This is the body of a machine's control cabinet, 20 a year, standing on a frame 600 mm wide. It may be 300 mm deep and 1,650 mm high. From the bottom of the front, at mid-width (x right, y back, z up), it must take:
- a device plate, 480 x 1,300 mm and 40 kg, put in from the front and held by M6 screws through the back at x ±225, z 250, 880 and 1,510;
- cable glands in the back at z 80: M25 at x -80, M32 at x -180;
- left wall: an M50 gland at y 151, z 80, and an outlet filter, cut-out 125 mm square, at y 138, z 1,480;
- right wall: a fan with the same cut-out at y 138, z 312, and a 22.3 mm isolator at y 181, z 1,412;
- a plinth panel on M5 nuts at x ±282, z 32 and 122.

A 17 kg door hangs on the right. Roof and floor are welded in.

Back, both sides and the front edges can be one sheet. I cut it from 2 mm DC01 on the laser and fold it four times, so there are no upright seams to weld or seal. It is 600 mm wide, 296 mm deep and 1,615 mm high.

The front edges turn inward as returns, which stiffen the open side. The right one is 52 mm wide, to give the door's hinges something to be welded to. The left needs only 30 mm. That leaves an opening 518 mm wide, and the 480 mm device plate passes through it with its devices already wired.

All holes are cut in the flat, before folding: six for the plate, the glands, the isolator, both 125 mm cut-outs, and four of 6.4 mm in the returns for clinch nuts. The low fan and the high outlet on opposite walls draw air diagonally past the devices. Powder coating follows welding.

The model, in build123d:

```python
"""Cabinet shell."""

from build123d import *

X, Y, Z = Vector(1, 0, 0), Vector(0, 1, 0), Vector(0, 0, 1)
SIDES = (-1, 1)
CLEAR = {4: 4.5, 5: 5.5, 6: 6.6, 8: 9, 10: 11, 12: 13}  # ISO 273, medium, but fine for M12
PANEL_HOLE = 22.3
FRAME_Z = 70
CAB_X, CAB_Y, CAB_W, CAB_D, CAB_TOP, SHEET = 1580, 1025, 600, 320, 1735, 2
TUBE = 50
CAB_Z = FRAME_Z + TUBE
CAB_MID, CAB_BACK = CAB_X + CAB_W / 2, CAB_Y + CAB_D
DOOR_D = 20
DOOR_GAP = 4
RETURNS = (30, 52)
SHELL_Y = CAB_Y + DOOR_D + DOOR_GAP
PANEL_H = 150
PANEL_Z = CAB_Z + 2 + PANEL_H / 2
PANEL_SCREWS = [(CAB_MID + i * 282, CAB_Y, PANEL_Z + j * 45) for i in SIDES for j in SIDES]
ISOLATOR, FAN, FAN_CUT, OUTLET = (1230, 1532), (1187, 432), 125, (1187, 1600)
CONDUIT, CONDUIT_M = (1200, 200), 50
MAINS = (1800, 200)
MAINS_M = 25
SERVICE = (1700, 200)
SERVICE_M = 32
PLATE_Z = 1000
PLATE_SCREWS = [(CAB_MID + i * 225, PLATE_Z + j * 630) for i in SIDES for j in (-1, 0, 1)]


def at(point, z=Z, x=None):
    """A place with its z axis, and its x axis if that matters."""
    return Plane(Vector(point), x_dir=x, z_dir=z).location


def rods(points, way, d, length, mode=Mode.ADD):
    with Locations(*[at(p, way) for p in points]):
        Cylinder(d / 2, length, align=(Align.CENTER, Align.CENTER, Align.MIN), mode=mode)


def folded(path, t, r, plane):
    """Section of sheet, t thick to the left of a path that only turns left, with inner bend radius r."""
    points = [Vector(*p) for p in path]
    lefts = [Z.cross((b - a).normalized()) for a, b in zip(points, points[1:])]
    inner = [p + (m + n) * (t / (1 + m.dot(n))) for p, m, n in zip(points, lefts[:1] + lefts, lefts + lefts[-1:])]
    with BuildSketch(plane) as section:
        with BuildLine():
            FilletPolyline(*points, radius=r + t)
            FilletPolyline(*inner, radius=r)
            Line(points[0], inner[0])
            Line(points[-1], inner[-1])
        make_face()
    return section.sketch


SHELL_D = CAB_BACK - SHELL_Y
SHELL_H = CAB_TOP - CAB_Z
SHELL = Vector(CAB_MID, SHELL_Y, CAB_Z)

w = CAB_W / 2
section = folded([(w - RETURNS[1], 0), (w, 0), (w, SHELL_D), (-w, SHELL_D), (-w, 0), (RETURNS[0] - w, 0)], SHEET, SHEET, Plane.XY)
with BuildPart() as part:
    extrude(section, amount=SHELL_H, dir=Z)
    rods([Vector(x, SHELL_Y, z) - SHELL for x, _, z in PANEL_SCREWS], Y, 6.4, SHEET, Mode.SUBTRACT)
    rods([Vector(x, CAB_BACK, z) - SHELL for x, z in PLATE_SCREWS], -Y, CLEAR[6], SHEET, Mode.SUBTRACT)
    for (x, z), m in ((MAINS, MAINS_M), (SERVICE, SERVICE_M)):
        rods([Vector(x, CAB_BACK, z) - SHELL], -Y, m + 0.3, SHEET, Mode.SUBTRACT)
    rods([Vector(CAB_X + CAB_W, *ISOLATOR) - SHELL], -X, PANEL_HOLE, SHEET, Mode.SUBTRACT)
    rods([Vector(CAB_X, *CONDUIT) - SHELL], X, CONDUIT_M + 0.5, SHEET, Mode.SUBTRACT)
    for i, (y, z) in zip(SIDES, (OUTLET, FAN)):
        with Locations((i * w, y - SHELL_Y, z - CAB_Z)):
            Box(4 * SHEET, FAN_CUT, FAN_CUT, mode=Mode.SUBTRACT)

result = part.part
```
